In a toy robot each arm is driven through a clutch, so that a child can hold or reposition it. This part is the sliding half. Distances are along the shoulder axis, outward from the toy's middle.

- It slides and turns freely on a 3 mm hexagon shaft.
- A coil spring, 5.6 mm outside and 4.4 mm inside, pushes it outward with 5 N; its end stands at 38 mm.
- The fixed half has its tooth root plane at 60.7 mm. It has 12 V-shaped teeth, 1 mm high, between 9.2 and 14.2 mm in diameter.
- The arm has a 7.25 mm bore that ends at an inner wall at 56.8 mm. Beyond that wall are two ribs, 16.3 mm apart. The slider must turn the arm through them.
- It must back off by a full tooth height to slip.
- The arm needs 16 mN m; the clutch should slip at about 55 mN m. It runs dry.
- 200,000 a year.

Sliding on steel and clicking over teeth without grease both point to acetal, and at 200,000 a year it is injection moulded.

A 16 mm square flange, 1.6 mm thick, fits between the arm's ribs and turns the arm while it slides. It stands 1.15 mm off the inner wall, so the 1 mm teeth can clear each other. 

On the flange are 12 teeth that match the fixed half. Their flanks rise at about 40 degrees at the mean radius of 5.9 mm. With 5 N that gives some 25 mN m without friction, already above the arm's 16. Dry friction should bring it to about 55, which a test has to confirm.

A 7 mm sleeve reaches 20 mm inward from the flange, through the arm's bore to the spring. Its round bore, 3.6 mm at the teeth, clears the hexagon's 3.46 mm corners and widens toward the spring for draft. The end still leaves a ring wide enough for the spring.

The part in CadQuery (millimetres):

```python
"""Clutch slider. z = 0 is the flange's toothed face, 59.55 mm from the toy's middle; z points outward."""

import math
import cadquery as cq

WALL = 1.6
SHOULDER_X = 54
ARM_X = SHOULDER_X + 0.4
ARM_PAD = 0.8
CROSS_AF = 3
CLUTCH_D, CLUTCH_TEETH, CLUTCH_DEEP, CLUTCH_FLANGE, SLIDER_X, SLEEVE_D, SLIDER_W = 15, 12, 1, 1.6, 38, 7, 16
CLUTCH_X = ARM_X + WALL + ARM_PAD + CLUTCH_DEEP + 0.15 + CLUTCH_FLANGE  # the slider's face


def tan(degrees):
    return math.tan(math.radians(degrees))


def clutch_face(first):
    """A flange under z = 0 with V teeth on it, the first at this angle."""
    pitch, full = 360 / CLUTCH_TEETH, CLUTCH_DEEP + 0.3
    wide = lambda z: pitch / 2 * (1 - (z + 0.1) / full)
    across = lambda r: cq.Wire.makePolygon(
        [cq.Vector(r, way * r * tan(wide(z)), z) for way, z in ((-1, 0), (1, 0), (1, CLUTCH_DEEP), (-1, CLUTCH_DEEP))],
        close=True,
    )
    tooth = cq.Workplane(obj=cq.Solid.makeLoft([across(4.6), across(CLUTCH_D / 2 - 0.4)], True))
    face = cq.Workplane("XY").circle(CLUTCH_D / 2).extrude(-CLUTCH_FLANGE)
    for i in range(CLUTCH_TEETH):
        face = face.union(tooth.rotate((0, 0, 0), (0, 0, 1), first + i * pitch))
    return face


def make_clutch_slider():
    length, bore = CLUTCH_X - SLIDER_X, CROSS_AF / math.sqrt(3) + 0.08
    origin, down = cq.Vector(0, 0, 0), cq.Vector(0, 0, -1)
    sleeve = cq.Solid.makeCone(SLEEVE_D / 2, SLEEVE_D / 2 - length * tan(0.55), length, origin, down)
    hole = cq.Solid.makeCone(bore, bore + length * tan(0.55), length, origin, down)
    return (
        cq.Workplane("XY")
        .rect(SLIDER_W, SLIDER_W)
        .extrude(-CLUTCH_FLANGE)
        .edges("|Z")
        .fillet(1)
        .union(clutch_face(0))
        .union(cq.Workplane(obj=sleeve))
        .cut(cq.Workplane(obj=hole))
    )


result = make_clutch_slider()
```
